Two idler shafts in a robot's lift gearbox, 5.4 mm in diameter like the cross shaft, need a second bearing between two layers of gears. Measured from the cross shaft's axis and from this part's left face, the idlers lie 27 and 54 mm behind and the motor's output 72 mm behind, all in line; gear hubs of 8.4 mm diameter enter from the left, 3 mm long on the nearer idler and 4.6 mm on the farther, and load their bearings with about 20 N, collars on the idler shafts begin 9.0 mm to the right, and the inner gears on cross shaft and motor, which must be kept from sliding out of their seats, begin 12.8 mm to the right. The gearbox frame's wall lies 18.6 mm to the right and offers two 5.4 mm snap pins 93.5 mm behind the cross shaft, 9 mm above and below the line, while a collar on the cross shaft can hold the front end; 1,000 a year, indoors.

One bar along the line of shafts does it, pinned at the rear and held on the cross shaft at the nose. Its rear foot is 18.6 mm deep, so that it stands on the frame's wall, and takes both pins.

The bar is 12.5 mm high, which leaves about 1.9 mm around the 8.7 mm bearing seats, and 8.8 mm thick, 0.2 mm short of the collars. Bosses at the cross shaft and the motor's output rise to 12.6 mm and keep the inner gears in place, also with 0.2 mm of play.

With 20 N at the front idler, bending is 20 x 27 x 66.5/93.5 = 384 N mm, under 10 MPa even if the 2.4 mm web carried it alone. So ABS is enough, and the hubs run directly in it. Injection moulding forms seats, bosses and foot in one shot; between the shafts the back is cored to 1.8 mm side walls to limit sinks. Up to 3.4 mm of plastic remains around the shaft holes, and over 4 mm in places between the pin holes of the foot, which nothing else cores. Sinks can still form there, mostly on outer sides that touch nothing.

The model, in build123d:

```python
"""Gear beam. Second bearing of the idlers; its foot is pinned to the frame, a collar holds its nose. The cross shaft is its z axis, its left face z = 0."""

from functools import cache
from math import radians, tan
from build123d import *

GRID = 9
THIN = 3  # plates and collars
HOLE_D = 5.7
LEAD_IN = 0.3
PLAY = 0.2  # between faces that slide
NOTCH_PITCH = 3
COLLAR_D = 8.4  # of collars and of the gears' hubs
DRAFT, FIT_DRAFT = 1, 0.6  # of walls, and of faces that fit
ROOT_R = 0.6  # of inside corners
WEB = 2.4
RIB = 1.8
RAIL_Y = 95.5
BRACKET_OFF = 4.5
MODULE = 1.125
GEAR_W = GRID - THIN - 2 * PLAY
JOURNAL_L, BEARING_D = 4.6, COLLAR_D + 0.3  # the gears run on their round hubs
LARGE = 36
SMALL = 12
MEDIUM = 20
SHAFT_X = 11
SECOND_X = SHAFT_X - MODULE * (LARGE + SMALL) / 2
FIRST_X = SECOND_X - MODULE * (LARGE + SMALL) / 2
LIFT_MOTOR_X = FIRST_X - MODULE * (MEDIUM + SMALL) / 2
FRAME_Y = -6
FRAME_H = 3 * GRID
FRAME_REAR = -82.5
PLATE_Y = RAIL_Y + BRACKET_OFF + GRID  # inner face of the guide plates
RACK_Y = PLATE_Y + THIN + PLAY
COLLAR_Y = RACK_Y + GEAR_W
SHAFT_END_Y = COLLAR_Y + 2 * THIN
WALL_Y, NOSE_COLLAR_Y = FRAME_Y + THIN, SHAFT_END_Y - 35.5 * NOTCH_PITCH
BEAM_Y, BEAM_H = NOSE_COLLAR_Y - THIN / 2 - PLAY, 12.5  # its left face
LAYER_Y = (WALL_Y + PLAY + GEAR_W, BEAM_Y + PLAY + GEAR_W)  # left faces of the two layers
IDLER_Y = LAYER_Y[1] + PLAY  # under the idler shafts' heads
IDLER_COLLAR_Y = IDLER_Y - 5.5 * NOTCH_PITCH
BEAM_T = BEAM_Y - IDLER_COLLAR_Y - THIN / 2 - PLAY


def row(count, start=None):
    """Places of holes on the grid, centred unless the first is given."""
    start = -(count - 1) * GRID / 2 if start is None else start
    return [start + k * GRID for k in range(count)]


def about(middle, width):
    return middle - width / 2, middle + width / 2


def drafted(outline, base, top, angle=DRAFT, behind=0):
    """An extrusion along z that has its outline at `base`, narrows toward `top`, and runs on `behind` its base."""
    way = 1 if top > base else -1
    prism = Solid.extrude(Pos(Z=base - way * behind) * outline.face(), (0, 0, top - base + way * behind))
    return prism.draft(prism.faces().filter_by(lambda face: face.bounding_box().size.Z > 0.01), Plane((0, 0, base), z_dir=(0, 0, way)), angle)


def block(x, y, base, top, angle=DRAFT, radius=0, behind=0):
    """A drafted box between the limits x and y."""
    with BuildSketch() as plan:
        with Locations((sum(x) / 2, sum(y) / 2)):
            Rectangle(abs(x[1] - x[0]), abs(y[1] - y[0]))
        if radius:
            fillet(plan.vertices(), radius)
    return drafted(plan.sketch, base, top, angle, behind)


def blunted(core, z, radius=ROOT_R):
    """A core with its edges rounded at that height, so that the moulding has no notch there."""
    return core.fillet(radius, core.edges().filter_by(lambda edge: all(abs((edge @ t).Z - z) < 0.01 for t in (0, 0.5, 1))))


def peg(x, y, diameter, base, top, angle=FIT_DRAFT):
    """A drafted boss, or the pin that cores a hole."""
    with BuildSketch() as plan:
        with Locations((x, y)):
            Circle(diameter / 2)
    return drafted(plan.sketch, base, top, angle)


@cache
def bore(length, diameter=HOLE_D, top=LEAD_IN, bottom=LEAD_IN, waist=None):
    """A grid hole along z, with a lead-in at each mouth; a mouth behind which a pin's barbs catch has none. A deep moulded one widens from its waist, where its two core pins meet."""
    h = length / 2
    r = lambda z: diameter / 2 + (0 if waist is None else abs(z - waist) * tan(radians(FIT_DRAFT)))
    wall = [(diameter / 2 + bottom if bottom else r(-h), -h), *[(r(z), z) for z in (bottom - h, waist, h - top) if z is not None], (diameter / 2 + top if top else r(h), h)]
    with BuildPart() as hole:
        with BuildSketch(Plane.XZ):
            Polygon((0, -h), *dict.fromkeys(wall), (0, h), align=None)
        revolve(axis=Axis.Z)
    return hole.part


@cache
def hub_seat(length):
    """A bearing for a gear's hub, from z = 0; a cone leads on to the shaft's hole."""
    r, cone = BEARING_D / 2, (BEARING_D - HOLE_D) / 2
    mouth = r + length * tan(radians(FIT_DRAFT))
    with BuildPart() as seat:
        with BuildSketch(Plane.XZ):
            Polygon((0, 0), (mouth + LEAD_IN, 0), (mouth, LEAD_IN), (r, length), (r - cone, length + cone), (0, length + cone), align=None)
        revolve(axis=Axis.Z)
    return seat.part


@cache
def beam_seats():
    return [Pos(x - SHAFT_X, 0) * hub_seat(JOURNAL_L) for x in (FIRST_X, SECOND_X)]


rear, foot, boss = FRAME_REAR - SHAFT_X, BEAM_Y - WALL_Y, BEAM_Y - LAYER_Y[0] - PLAY
bosses, idlers = [0, LIFT_MOTOR_X - SHAFT_X], [FIRST_X - SHAFT_X, SECOND_X - SHAFT_X]
with BuildPart() as beam:
    with BuildSketch() as outline:
        with Locations((rear / 2, 0)):
            SlotOverall(BEAM_H - rear, BEAM_H)
        with Locations((rear - GRID / 2, 0)):
            Rectangle(GRID, FRAME_H, align=(Align.MAX, Align.CENTER), mode=Mode.SUBTRACT)
        with Locations((rear, 0)):
            SlotOverall(FRAME_H, GRID, rotation=90)
    extrude(amount=WEB)
    add(drafted(outline.sketch, WEB, BEAM_T, FIT_DRAFT))
    add(block(about(rear, GRID - PLAY), about(0, FRAME_H - PLAY), BEAM_T, foot, FIT_DRAFT, GRID / 2 - PLAY))
    add([peg(x, 0, GRID, BEAM_T, boss) for x in bosses])  # they keep the large gear and the motor's gear in their seats
    with BuildSketch(mode=Mode.PRIVATE) as rooms:
        with Locations((rear + GRID / 2, 0)):
            Rectangle(-rear - GRID / 2, BEAM_H - 2 * RIB, align=(Align.MIN, Align.CENTER))
        with Locations(*[(x, 0) for x in bosses]):
            Circle(GRID / 2 + 0.1, mode=Mode.SUBTRACT)
        with Locations(*[(x, 0) for x in idlers]):
            Circle(BEARING_D / 2 + 1.5, mode=Mode.SUBTRACT)
        fillet(rooms.vertices().filter_by(lambda v: abs(v.Y) > 1), 0.7)
    add([blunted(drafted(room, WEB, BEAM_T + 1, -FIT_DRAFT), WEB) for room in rooms.faces()], mode=Mode.SUBTRACT)
    for x in bosses + idlers:
        depth = boss if x in bosses else BEAM_T
        with Locations((x, 0, depth / 2)):
            add(bore(depth, waist=WEB - depth / 2 if x in bosses else None), mode=Mode.SUBTRACT)
    add(beam_seats(), mode=Mode.SUBTRACT)
    with Locations(*[(rear, y, foot / 2) for y in row(3)]):
        add(bore(foot, HOLE_D - 0.1, top=2 * LEAD_IN, bottom=0, waist=WEB - foot / 2), mode=Mode.SUBTRACT)

result = beam.part
```
